A potentiometer measures the angle of a servo's output gear. Its shaft and the gear may be up to 0.1 mm out of line, and no side load from the gear may reach the shaft. Design the piece that turns one with the other, without lash that the control loop would notice.

Take the common axis as origin, with z = 0 at the floor of the gear's pocket. The pocket is 1.75 mm high. It is a 7.2 mm circle with two flats 5.25 mm apart, at x = ±2.625. The pocket opens downward: the piece goes in from below, and a ring is then pressed in under it as the floor, with a 6 mm bore chamfered to 6.4 mm at the top. The shaft comes up through the ring and runs right through the pocket: 3 mm across, with flats 1.8 mm apart, at y = ±0.9. The piece turns only the potentiometer, so the torque is slight. It works between −10 and 60 °C for the servo's life. 2,000 a year.

The two pairs of flats lie at right angles, so the piece can work as an Oldham coupling. It slides along y in the pocket and along x on the shaft. Its round ends are 6.9 mm across in the 7.2 mm pocket, and its hole is 3.3 mm long for the 3 mm shaft. That gives 0.15 mm each way, more than the 0.1 mm of misalignment.

Plain sliding flats would need clearance, and clearance is lash. I give the flats 0.05 mm in all, and add eight small ribs, four on the outer flats and four on the inner, that press by 0.015 mm each. They take up the lash but still slide. That is only 0.03 mm across each pair of flats, and a new mould can miss by as much. So its rib grooves are cut shallow at first, and deepened after the first shots until the piece has no play in the gear or on the shaft, yet slides at a light push.

It is moulded in acetal, which slides well and gives a little at the ribs. The thickness is 1.65 mm, so it stays free by 0.1 mm in height. Chamfers lead it onto the shaft and into the pocket.

CAD program (CadQuery, mm):

```python
"""Drive clip. An Oldham coupling: it slides along x on the potentiometer's flats and along y in the gear, so no gear load reaches the shaft. Light ribs take out the lash."""

import cadquery as cq

FIT = 0.05
LEAD_IN = 0.3
CLIP_D, CLIP_FLATS, CLIP_T, CLIP_FLOAT = 6.9, 5.2, 1.65, 0.3
CLIP_RIB_R, CLIP_GRIP = 0.3, 0.015
POT_SHAFT_D = 3
POT_FLATS = 1.8


def double_d(d, flats, turn=0):
    section = cq.Sketch().circle(d / 2).rect(d + 1, flats, angle=turn, mode="i")
    return cq.Workplane("XY").placeSketch(section).extrude(CLIP_T)


clip = double_d(CLIP_D, CLIP_FLATS, 90).faces(">Z").edges().chamfer(LEAD_IN)
clip = clip.cut(double_d(POT_SHAFT_D + CLIP_FLOAT, POT_FLATS + FIT))
clip = clip.newObject(clip.faces("<Z").val().innerWires()[0].Edges()).chamfer(LEAD_IN)

shaft_ribs = (
    cq.Workplane("XY", origin=(0, 0, LEAD_IN))
    .rarray(POT_SHAFT_D / 2, POT_FLATS + 2 * (CLIP_RIB_R - CLIP_GRIP), 2, 2)
    .circle(CLIP_RIB_R)
    .extrude(CLIP_T - LEAD_IN)
)
gear_ribs = (
    cq.Workplane("XY")
    .rarray(CLIP_FLATS + FIT - 2 * (CLIP_RIB_R - CLIP_GRIP), CLIP_D / 2, 2, 2)
    .circle(CLIP_RIB_R)
    .extrude(CLIP_T - LEAD_IN)
)

result = clip.union(shaft_ribs).union(gear_ribs)
```
